Close the underside of a small servo with this part. It backs the motor and the circuit board, and takes the heads of the case screws. Datum: z = 0 at the underside, x = 0 at mid-length, +x toward the lead.

- Middle case: joint at z = 5.0, outline 24.4 x 11.6. A skirt hangs 0.6 below the joint, 0.4 outside a 22.2 x 9.8 opening centred at x = -0.2. It is cut away at the screws, the motor and the ribbon: along the sides it runs only from x = -4.05 to 8.65, and at the ends only within y = ±3.05.
- Motor, x = -6.7: 10 round, 8 across flats facing x, end at z = 2.6. Its 3.0 rear boss ends at z = 1.8, its wired solder tags, at y = ±3.1, at z = 1.6.
- Board: x = -2.5 to 10.4, 9.2 wide, underside z = 3.3, with components below. Its edges are bare at x = 2 and at the middle of the +x end.
- Screws: 1 mm, heads 1.8 x 0.8, at x = -10.85 and 10.45, y = ±4.45. Heads bear at z = 1.0 and must not stand out.
- Ribbon: 3.6 x 1.2, leaves at +x, z = 4.7, gripped.

Yearly need: 200,000. Used outdoors, in damp air.

This is a shallow tray, moulded in PA6 because the wall beside the motor is little over 0.6 mm. Elsewhere walls and floor are 0.9 mm, but only about 0.3 mm of wall is left outside the screw heads. The skirt's rebate thins the top 0.7 mm of the side walls to 0.4.

The motor must not hang on its fixing alone, so a 2.4 mm pad rises to z = 1.7, 0.1 mm under its rear boss. Three ledges stop 0.2 mm under the board, two at the sides and one at the lead end. They touch only its bare edges and keep a push off the solder joints.

Each screw head sinks into a 2.0 mm counterbore 1.0 mm deep, which leaves it 0.2 mm below the surface. The underside is relieved by 0.3 mm between four corner feet, about 2.65 mm square, which give the counterbores their material. A rebate 0.7 mm deep takes the skirt with 0.1 mm to spare. The notch at the lead end is 0.95 mm high across the joint and squeezes the 1.2 mm ribbon.

The part in build123d (millimetres):

```python
"""Bottom cover."""

import math
from collections import namedtuple
from build123d import *

UP = (Align.CENTER, Align.CENTER, Align.MIN)
LENGTH, WIDTH, CORNER_R = 24.4, 11.6, 0.6
WALL = 0.9
DRAFT = 0.6
FINE_R = 0.15
FOOT, FOOT_H = 2.7, 0.3
COVER_SHORT = 0.4  # the cover ends this far short of the lead end
LOW_SEAM, TOP_SEAM = 5.0, 15.5
Stage = namedtuple("Stage", "module pinion wheel centres way shift pinion_d wheel_d backlash")
STAGES = [
    Stage(0.2, 9, 47, 5.6, 0, 0.5, 2.38, 9.65, 0.06),
    Stage(0.25, 10, 38, 6.0, 0, 0.45, 3.2, 9.8, 0.06),
    Stage(0.3, 9, 30, 6.0, 180, 0.7, 3.63, 9.58, 0.05),
    Stage(0.35, 8, 25, 6.0, 0, 0.6, 3.8, 9.65, 0.04),
]
OUTPUT_X = 4.9
PIN_X = OUTPUT_X - STAGES[3].centres
MOTOR_X = PIN_X - STAGES[0].centres
ROOM_L, ROOM_W, ROOM_X = LENGTH - COVER_SHORT - 2 * WALL, WIDTH - 2 * WALL, -COVER_SHORT / 2
FIT = 0.04
LEAD_IN = 0.3
INSIDE_R = 0.3
SKIRT_H, SKIRT_W, SKIRT_CLEAR = 0.6, 0.4, 0.1
LEDGE_W, LEDGE_Y, LEDGE_X, LEDGE_GAP = 0.7, 4.0, 9.9, 0.2  # three ledges back the board
BACKING_D, BACKING_GAP = 2.4, 0.1  # a pad in the cover keeps the motor in its seat
SCREW_SEAT = 1.0
SCREW_INSET = 1.35
SCREW_CLEAR = 1.2
SCREW_BORE = 2.0
POST_D = 2.7
SCREWS = [(ROOM_X + i * ((LENGTH - COVER_SHORT) / 2 - SCREW_INSET), j * (WIDTH / 2 - SCREW_INSET)) for i in (-1, 1) for j in (-1, 1)]
UNDER_DECK = TOP_SEAM - WALL
MOTOR_D = 10.0
MOTOR_FLATS = 8.0
MOTOR_L = 12.0
REAR_BOSS_H = 0.8
MOTOR_END = UNDER_DECK - MOTOR_L
LEG_X = 2.0
BOARD_T = 0.8
BOARD_TOP = 4.1
CORE_D, LEAD_PINCH = 1.2, 0.25
LEAD_Z = BOARD_TOP + CORE_D / 2


def lean(height):
    """How far a drafted wall leans over that height."""
    return height * math.tan(math.radians(DRAFT))


def drafted_block(length, width, radius, x, z, height):
    """A block that is widest at z and runs up, or down for a negative height."""
    with BuildPart() as block:
        with BuildSketch(Plane.XY.offset(z)):
            with Locations((x, 0)):
                RectangleRounded(length, width, radius)
        extrude(amount=abs(height), dir=(0, 0, math.copysign(1, height)), taper=DRAFT)
    return block.part


def flatted(d, flats):
    """A circle with two flats, on +x and -x."""
    with BuildSketch() as outline:
        Circle(d / 2)
        Rectangle(flats, d + 1, mode=Mode.INTERSECT)
    return outline.sketch


def skirt_outline(play):
    """The outside of the skirt at the lower seam, which stops short of the screw posts."""
    short = 2 * POST_D - WALL - 2 * play
    reach = 2 * (SKIRT_W + play)
    with BuildSketch() as outline:
        with Locations((ROOM_X, 0)):
            Rectangle(ROOM_L + reach, ROOM_W - short + 2 * SKIRT_W)
            Rectangle(ROOM_L - short, ROOM_W + reach)
    return outline.sketch


def case_room(z, height):
    """The room behind a seam at z, running up or down, less the screw posts."""
    way = math.copysign(1, height)
    with BuildPart() as room:
        add(drafted_block(ROOM_L, ROOM_W, 2 * INSIDE_R, ROOM_X, z, height))
        fillet(room.edges().group_by(Axis.Z)[-1 if height > 0 else 0], INSIDE_R)
        for x, y in SCREWS:
            add(Solid.make_cone(POST_D / 2, POST_D / 2 + lean(abs(height)), abs(height), Plane((x, y, z), z_dir=(0, 0, way))), mode=Mode.SUBTRACT)
    return room.part


def lead_notch():
    """The slot at the lower seam that grips the ribbon."""
    with BuildPart() as notch:
        with Locations((LENGTH / 2 - WALL, 0, LEAD_Z)):
            Box(3 * WALL, 3 * CORE_D + 2 * FIT, CORE_D - LEAD_PINCH)
    return notch.part


length, floor = LENGTH - COVER_SHORT, FOOT_H + WALL
with BuildPart() as cover:
    add(drafted_block(length, WIDTH, CORNER_R, ROOM_X, LOW_SEAM, -LOW_SEAM))
    fillet(cover.edges().group_by(Axis.Z)[0], FINE_R)
    # The underside is relieved between four corner feet
    with BuildSketch():
        with Locations((ROOM_X, 0)):
            Rectangle(length + 1, WIDTH + 1)
            with GridLocations(length, WIDTH, 2, 2):
                RectangleRounded(2 * FOOT, 2 * FOOT, SCREW_BORE / 2, mode=Mode.SUBTRACT)
    extrude(amount=FOOT_H, mode=Mode.SUBTRACT)
    add(case_room(LOW_SEAM, floor - LOW_SEAM), mode=Mode.SUBTRACT)
    # Ledges under the board, and the pad under the motor
    with BuildSketch(Plane.XY.offset(floor)):
        with Locations((LEG_X, 0)):
            Rectangle(LEDGE_W, ROOM_W + WALL)
            Rectangle(WALL, 2 * LEDGE_Y, mode=Mode.SUBTRACT)
        with Locations((LEDGE_X, 0)):
            Rectangle(ROOM_X + (ROOM_L + WALL) / 2 - LEDGE_X, LEDGE_W, align=(Align.MIN, Align.CENTER))
    extrude(amount=BOARD_TOP - BOARD_T - LEDGE_GAP - floor)
    with Locations((MOTOR_X, 0, floor)):
        Cylinder(BACKING_D / 2, MOTOR_END - REAR_BOSS_H - BACKING_GAP - floor, align=UP)
    # Rebate for the middle case's skirt, and room for the motor's end
    with BuildSketch(Plane.XY.offset(LOW_SEAM)):
        add(skirt_outline(SKIRT_CLEAR))
    extrude(amount=-SKIRT_H - SKIRT_CLEAR, mode=Mode.SUBTRACT)
    with BuildSketch(Plane((MOTOR_X, 0, LOW_SEAM))):
        add(flatted(MOTOR_D + LEAD_IN, MOTOR_FLATS + LEAD_IN))
    extrude(amount=MOTOR_END - LEAD_IN - LOW_SEAM, mode=Mode.SUBTRACT)
    add(lead_notch(), mode=Mode.SUBTRACT)
    with Locations(*[Location((x, y, 0), (180, 0, 0)) for x, y in SCREWS]):
        CounterBoreHole(SCREW_CLEAR / 2, SCREW_BORE / 2, SCREW_SEAT, LOW_SEAM)

result = cover.part
```
